Please design the carrier that hangs a battery under a mobile robot's floor, so that it can be lowered out for service.

The battery is 125 mm long, 230 wide and 115 high, weighs 4.8 kg, and has four M5 threads, 8 deep, in its base at ±40 lengthwise and ±85 across. Its base must hang 70 mm below the floor plate's underside. The rest stands up through an opening of 129 x 244 on the same centre. The 8 mm plate has M5 threads at ±52 lengthwise and ±132 across.

Nothing may hang lower than 80 mm below the plate. Allow for bumps of 3 g. Sixty a year, used indoors.

The battery has threads in its base and the floor has threads beside the opening, so a hat-shaped strip joins them with the fewest parts. I cut it from 2 mm 5052 sheet and fold it four times: floor, two walls and two lips. It needs no welding, and its ends stay open because the base screws already hold the battery lengthwise.

The walls stand 236 mm apart inside, which leaves 3 mm on each side of the battery. The tray is as long as the battery, 125 mm. All eight holes are 5.5 mm, to take up folding errors.

At 3 g the load is 4.8 x 9.81 x 3 = 141 N, half to each wall. From the battery screws to the wall is 34 mm, so the floor bends with 2,400 N mm. Less two holes, its section modulus is 76 mm³, and the stress 32 MPa. The tray reaches 72 mm below the plate, and its screw heads about 75.

The part in CadQuery (millimetres):

```python
"""Battery tray. Hangs under the robot's floor plate, whose underside lies at z = 128.

x runs lengthwise and z up; the centre of the battery and its opening lies at x = 118, y = 0.
"""

import cadquery as cq

CLEAR = {3: 3.4, 4: 4.5, 5: 5.5, 6: 6.6, 8: 9}


def grid(xs, ys):
    return [(x, y) for x in xs for y in ys]


def pair(size, about=0):
    return about - size, about + size


def across_y(half):
    return half + [(-y, z) for y, z in half[::-1]]


SHEET = 2
BASE_Z = 128
FRAME_Y = 143
BATTERY, BATTERY_X, BATTERY_Z = (125, 230, 115), 118, 58
BATTERY_SCREWS = grid(pair(40, BATTERY_X), pair(85))
TRAY_SCREWS = grid(pair(52, BATTERY_X), pair(132))

inside, lip, floor = BATTERY[1] / 2 + 3, FRAME_Y + 2, BATTERY_Z
line = across_y([
    (inside, floor),
    (inside, BASE_Z),
    (lip, BASE_Z),
    (lip, BASE_Z - SHEET),
    (inside + SHEET, BASE_Z - SHEET),
    (inside + SHEET, floor - SHEET),
])
tray = (
    cq.Workplane("YZ", origin=(BATTERY_X, 0, 0))
    .polyline(line)
    .close()
    .extrude(BATTERY[0] / 2, both=True)
)

# Bends: the inner corners first, then the outer ones
tray = (
    tray.edges("|X and (not (>Z or <Z))")
    .filter(lambda e: abs(e.Center().y) < FRAME_Y)
    .fillet(SHEET)
)
tray = (
    tray.edges("|X and (>Z or <Z)")
    .filter(lambda e: abs(e.Center().y) < FRAME_Y)
    .fillet(2 * SHEET)
)

for screws, z in ((BATTERY_SCREWS, floor), (TRAY_SCREWS, BASE_Z)):
    tray = (
        tray.copyWorkplane(cq.Workplane("XY", origin=(0, 0, z)))
        .pushPoints(screws)
        .hole(CLEAR[5], SHEET)
    )

result = tray
```
